Wanted: the inner half of a telescopic strut that carries the drive's push to a hip pin.

It slides in a tube of 12.4 mm bore. A plunger on the tube's outer side, the right as one looks toward the hip pin, has a 10 mm nose that ends 5 mm from the axis, and a sprung 5 mm pin that goes on to the axis. The pin must lock at 13 settings, 15 mm apart, with the hip pin 70 to 250 mm beyond the plunger. The tube's mouth is 38 mm beyond the plunger.

The hip pin lies 40.4 mm below the tube's axis. It runs in a bush of 7 mm outside diameter and 12 mm length, in a fork 12.4 mm wide whose floor is 11 mm from the pin. At the shortest setting, with the leg fully bent, the other end points at a calf tube that passes just below it.

Users must read the six longest settings at the tube's mouth. Load: 530 N, up to 40 mm off the axis. Wiped daily; 300 a year.

Bending decides the section: 530 N × 40 mm is 21 N m. Solid 12 mm stainless bar carries that at 125 MPa, while 10 mm bar would see 216 MPa, above yield. Twelve millimetres also fits the tube and the fork.

The bar is bent once, through 90° at 26 mm radius, down to the hip pin. It ends 7 mm past the pin, so its corners sweep 9.2 mm and clear the fork's floor.

A flat is milled along the outer side, 4.5 mm from the axis. The plunger's nose runs in it, which stops the rod from turning, and the flat's ends limit the travel. Thirteen 5.2 mm holes in the flat take the pin. They are countersunk so that it finds them, and they lie near the neutral axis, where they cost little strength.

Six engraved lines show one after another at the tube's mouth. The tip is bevelled 3.5 mm underneath to pass the calf tube.

The model, in CadQuery:

```python
"""Near hip rod. x runs along the tube's axis toward the hip pin, z is up, and the outer side faces -y.
As drawn, the plunger stands at x = 46, and the hip pin 145 mm beyond it."""

import cadquery as cq

KNEE = (722, 136)  # x, z of the knee axis, in the machine's axes, not the rod's
HIP = (962, 20)  # x, z of the hip pivot, likewise
CALF_SLOPE = 12.5
LOWER_SLOPE = 6.5
LUG_PIN = (-98, -20)  # the pin on which the rod's tube turns: from the knee, along and above the calf tube
STRUT = (-160, 38)  # the same pin from the rod's origin, along and above the rod's tube
HIP_BUSH = 7
HEAD_TRAVEL, STEP = 90, 15  # the engraved lines count the last 90 mm of the travel, one for each step of 15
OVERRUN = 1.2  # the rod slides that far past its last hole
TICK = 0.3
TICK_OUT = 12
ROD_D = 12
LOWER_TO = 84
THIGH_KNOB = 46
ROD_TIP, ROD_BEND, ROD_PAST, ROD_FLAT, THIGH_TRAVEL = -68, 26, 7, 4.5, (-75, 105)
ROD_BEVEL = 3.5  # under the tip, which points at the calf tube when the shortest thigh is fully bent
PLUNGER_D = 10
INDEX_HOLE, INDEX_SINK = (5.2, 4.8), 6.2  # its pin springs into one of the rod's countersunk holes


def slope(degrees):
    """Turns +x upward by that angle."""
    return cq.Location((0, 0, 0), (0, 1, 0), -degrees)


CALF = cq.Location((KNEE[0], 0, KNEE[1])) * slope(-CALF_SLOPE)
LOWER = (
    CALF
    * cq.Location((LUG_PIN[0], 0, LUG_PIN[1]))
    * slope(CALF_SLOPE - LOWER_SLOPE)
    * cq.Location((-STRUT[0], 0, -STRUT[1]))
)
ROD_EYE = cq.Vector(*(LOWER.inverse * cq.Location((HIP[0], 0, HIP[1]))).toTuple()[0])

HEAD_STEPS = range(0, HEAD_TRAVEL + 1, STEP)
ROD_HOLES = [THIGH_KNOB - out for out in range(THIGH_TRAVEL[0], THIGH_TRAVEL[1] + 1, STEP)]
ROD_GROOVE = (ROD_HOLES[-1] - PLUNGER_D / 2 - OVERRUN, ROD_HOLES[0] + PLUNGER_D / 2 + OVERRUN)  # the plunger's nose meets its ends
ROD_TICKS = [LOWER_TO + TICK_OUT - (THIGH_TRAVEL[1] - HEAD_TRAVEL) - out for out in HEAD_STEPS[1:]]

path = (
    cq.Workplane("XZ")
    .moveTo(ROD_TIP, 0)
    .lineTo(ROD_EYE.x - ROD_BEND, 0)
    .tangentArcPoint((ROD_EYE.x, -ROD_BEND), relative=False)
    .lineTo(ROD_EYE.x, ROD_EYE.z - ROD_PAST)
)
groove = cq.Workplane("XY").box(ROD_GROOVE[1] - ROD_GROOVE[0], ROD_D, ROD_D).translate(
    (sum(ROD_GROOVE) / 2, -ROD_FLAT - ROD_D / 2, 0)
)
ticks = (
    cq.Workplane("XY")
    .pushPoints([(x, -ROD_FLAT) for x in ROD_TICKS])
    .polygon(4, 2 * TICK)
    .extrude(ROD_D, both=True)
)
bevel = (
    cq.Workplane("XZ")
    .polyline([(ROD_TIP, 0), (ROD_TIP, -ROD_D / 2), (ROD_TIP + ROD_BEVEL, -ROD_D / 2)])
    .close()
    .extrude(ROD_D, both=True)
)
hip_hole = (
    cq.Workplane("XZ")
    .center(ROD_EYE.x, ROD_EYE.z)
    .circle(HIP_BUSH / 2)
    .extrude(ROD_D, both=True)
)

rod = (
    cq.Workplane("YZ", origin=(ROD_TIP, 0, 0))
    .circle(ROD_D / 2)
    .sweep(path)
    .cut(groove)
    .copyWorkplane(cq.Workplane("XZ", origin=(0, -ROD_FLAT, 0)))
    .pushPoints([(x, 0) for x in ROD_HOLES])
    .cskHole(INDEX_HOLE[0], INDEX_SINK, 90, depth=INDEX_HOLE[1])
    .cut(ticks)
    .cut(bevel)
    .cut(hip_hole)
)

result = rod
```
